Where a toothed belt enters its pulley housing, chips riding on its back must be kept out. When a new belt is threaded, the same piece should steer the loose end between two pulley flanges 52 mm apart, which flare to 53.6 mm at their rims.

It sits in a recess in the housing's mouth: 76 mm wide across the belt, 21 mm long and 15 mm high, with 4.5 mm corner radii at the inner end. Take the recess roof as zero. The polyurethane belt is 50 mm wide and centred; its back runs 5.7 mm below the roof and its tooth tips 10.2 mm below. It moves at up to 5 m/s. Two M5 countersunk screws come down through the roof, 32 mm either side of centre and 8.5 mm in from the recess's open end, and reach 11 mm below it. There is no load beyond a brush from the belt. 600 a year, in a dusty hall.

A bridge with two legs does both jobs: the bridge wipes off chips and the legs steer the edges. I mill it from acetal, which slides well on polyurethane if the belt touches it.

The block is 75 × 15 × 14 mm, so it fits the recess with 1 mm spare in width and height. The bridge is 5.2 mm thick and leaves 0.5 mm over the belt's back. The legs stand 53 mm apart, 1.5 mm off each belt edge, and reach 3.8 mm below the tooth tips, so the loose end can't slip under them.

Each leg is 11 mm wide, with an M5 thread down its middle. The screws find about 11 mm of thread there, which is ample for a part that carries no load. Milling is done legs up, and the top is then faced to height, which sets the gap over the belt.

The model, in CadQuery:

```python
"""Belt guide. A bridge that keeps chips on the belt's back out of the housing, on two legs that lead the belt's end between the flanges. Its top is z = 0"""

import math
import cadquery as cq

BELT_W, BELT_PITCH, PULLEY_TEETH = 50, 10, 24
BELT_BACK = 1.1
PULLEY_Z = 116
LEAD = PULLEY_TEETH * BELT_PITCH  # travel in one turn
PITCH_R = LEAD / (2 * math.pi)
BELT_TOP = round(PULLEY_Z + PITCH_R + BELT_BACK, 1)
GUIDE_SCREW_Y = 32
GUIDE_L, GUIDE_W, GUIDE_TOP, GUIDE_TALL = 15, 75, 45, 14  # belt guide in the housing's mouth
GUIDE_PLAY, GUIDE_SIDE = 0.5, 1.5  # over the belt, and beside it


def pair(x, y):
    return [(-x, y), (x, y)]


GUIDE_GAP = GUIDE_TOP - (BELT_TOP - PULLEY_Z) - GUIDE_PLAY  # thickness of its bridge

mouth = (
    cq.Workplane("XY")
    .workplane(offset=-GUIDE_GAP)
    .rect(BELT_W + 2 * GUIDE_SIDE, GUIDE_L)
    .extrude(-GUIDE_TALL)
)

guide = (
    cq.Workplane("XY")
    .rect(GUIDE_W, GUIDE_L)
    .extrude(-GUIDE_TALL)
    .cut(mouth)
    .pushPoints(pair(GUIDE_SCREW_Y, 0))
    .hole(5)
)

result = guide
```
